This conductor joins three 6 mm² wires in a rail terminal: 41 A, and 720 A for one second. Sizes in mm, x from the block's middle, z from the rail's mounting face.

Wires slide in along x from both ends. Spring edges press them up against the conductor at x -12.8 and 12.8 (z about 32) and at x 24.7 (z about 47.4). Their ends must stop at x ±8.2 and 20.1. Each spring's other end has an eye 2.5 wide that must hook on and bear down at (±9.2, 24.6) and (21.1, 40). Button legs, 4.6 apart, pass either side of it from 4.05 inboard to 4.25 outboard of x ±13.5 and 25.4. Jumpers need openings of 2.3 x 2.4 at x ±2.4, z 18.5. Test plugs come down at x -19.8 to z 38.1 and at x 31.7 to z 53.5. The housing is 8.2 thick and 7.4 deep inside, with y from its open face. Wires, springs, buttons and jumpers are centred on y 4.1, the test plugs on y 6. No welding; 2.4 million a year.

Everything can lie on one bent strip, so no joint is needed: a U in the middle, a shelf on each side, and a riser to the third shelf. I take ETP copper, 1.4 thick and 7 wide, stamped from strip of its own width, bent on a multi-slide and tinned.

The section must not fall below the wire's 6 mm². The shelves narrow to 4.4 to pass between the button legs, which leaves 6.2 mm². The floor keeps 6.4 beside the jumper openings. The lugs for the springs are lanced out of the uprights, 2.1 wide to enter the eyes, and leave 6.9. In a fault the shelf sees 720 / 6.16 = 117 A/mm², slightly less than the wire.

A ridge 0.3 high crosses each shelf above the spring's edge and gathers the pressure. The uprights stop the wires. Two shelf ends turn up and lean back under the test plugs. Inner radii are 1.15, as tight as this copper bends.

The model, in FreeCAD:

```python
"""Current bar."""

import FreeCAD as App
import Part
from FreeCAD import Vector
from math import cos, radians, sin

PITCH = 8.2
MID = PITCH / 2
STEP_X, STEP_Z = 11.9, 15.4
LEFT = (-1, 0, 0)
CLAMPS = [LEFT, (1, 0, 0), (1, STEP_X, STEP_Z)]  # side, shift out, shift up

BAR_T, BAR_W = 1.4, 7
BAR_R = 1.15  # as tight as the copper bends
SEAT_Y = 7.4  # face of the housing's back wall, flush with the buttons' guides
UPRIGHT_X, FLOOR_Z, SHELF_Z = 7.5, 18.5, 33  # middle of the strip
SHELF_W, PROBE_W = 4.4, 2.8  # the buttons' forks pass the shelves, and each tip leans under a test hole
RIDGE_SLOPE, RIDGE_START = 10, 1.4  # a ridge across each shelf gathers the pressure on the wire
BRIDGE_X, BRIDGE_HOLE = 2.4, (2.3, 2.4)  # openings for plug-in bridges
LUG_W, LUG_L, LUG_Z = 2.1, 1.4, 23.9  # lanced lugs carry the springs' heels
CORNER = BAR_R + BAR_T / 2
LANCE_L = radians(90) * (BAR_R + 0.38 * BAR_T) + LUG_L  # the opening that a lug leaves
RIDGE_L = RIDGE_START + 2 * BAR_T * cos(radians(RIDGE_SLOPE)) + 4 * CORNER * sin(radians(RIDGE_SLOPE))
FULL, RAMP, PROBE = ((y, SEAT_Y) for y in (SEAT_Y - BAR_W, MID - SHELF_W / 2, SEAT_Y - PROBE_W))
SHELF, LUG = ((MID - w / 2, MID + w / 2) for w in (SHELF_W, LUG_W))
RIDGE = [("flat", RIDGE_START, SHELF), ("bend", -RIDGE_SLOPE, SHELF), ("flat", BAR_T, SHELF), ("bend", 2 * RIDGE_SLOPE, SHELF),
         ("flat", BAR_T, SHELF), ("bend", -RIDGE_SLOPE, SHELF)]
BAR_U = [("flat", UPRIGHT_X - CORNER, FULL), ("bend", 90, FULL), ("flat", SHELF_Z - FLOOR_Z - 2 * CORNER, FULL), ("bend", -90, FULL)]
BAR_RISER = [*RIDGE, ("flat", STEP_X - 2 * CORNER - RIDGE_L, SHELF), ("bend", 90, SHELF), ("flat", STEP_Z - 2 * CORNER, FULL), ("bend", -90, FULL)]
BAR_TIP = [*RIDGE, ("flat", 3.1, SHELF), ("bend", 45, SHELF), ("flat", 1.5, RAMP), ("bend", 75, PROBE), ("flat", 1.5, PROBE)]
BAR_LUG = [("bend", -90, LUG), ("flat", LUG_L, LUG)]


def placed(clamp, shape):
    """A shape of the lower right clamp, moved to another."""
    side, out, up = clamp
    if side > 0:
        return shape.translated(Vector(out, 0, up))
    return shape.mirror(Vector(0, 0, 0), Vector(1, 0, 0))


def strip(steps, start, heading, thickness, radius):
    """A bent strip whose middle leaves start (x, z) along heading."""
    middle = Vector(start[0], 0, start[1])
    pieces = []
    for kind, size, (y0, y1) in steps:
        turn = App.Rotation(Vector(0, -1, 0), heading)
        way = turn.multVec(Vector(1, 0, 0))
        across = turn.multVec(Vector(0, 0, 1))
        low = middle - across * (thickness / 2)
        high = middle + across * (thickness / 2)
        near, far = Vector(0, y0, 0), Vector(0, y1, 0)
        section = Part.Face(Part.makePolygon([low + near, low + far, high + far, high + near, low + near]))
        if kind == "bend":
            side = 1 if size > 0 else -1
            centre = middle + across * (side * (radius + thickness / 2))
            axis = Vector(0, -side, 0)
            pieces.append(section.revolve(centre, axis, abs(size)))
            middle = centre + App.Rotation(axis, abs(size)).multVec(middle - centre)
            heading += size
        else:
            pieces.append(section.extrude(way * size))
            middle = middle + way * size
    return pieces[0].multiFuse(pieces[1:]).removeSplitter()


def box(length, width, height, centre):
    """A box around its centre."""
    return Part.makeBox(length, width, height, centre - Vector(length / 2, width / 2, height / 2))


lug = strip(BAR_LUG, (UPRIGHT_X, LUG_Z - CORNER), 90, BAR_T, BAR_R)  # lanced from the upright and bent toward the spring
lance = box(BAR_T, LUG_W, LANCE_L, Vector(UPRIGHT_X, MID, LUG_Z - CORNER + LANCE_L / 2))

bar = strip(BAR_U + BAR_RISER + BAR_TIP, (0, FLOOR_Z), 0, BAR_T, BAR_R)
bar = bar.fuse(placed(LEFT, strip(BAR_U + BAR_TIP, (0, FLOOR_Z), 0, BAR_T, BAR_R))).removeSplitter()
for x in (-BRIDGE_X, BRIDGE_X):
    bar = bar.cut(box(*BRIDGE_HOLE, BAR_T, Vector(x, MID, FLOOR_Z)))
for clamp in CLAMPS:
    bar = bar.cut(placed(clamp, lance))
bar = bar.multiFuse([placed(clamp, lug) for clamp in CLAMPS]).removeSplitter()

result = bar
Part.show(result)
```
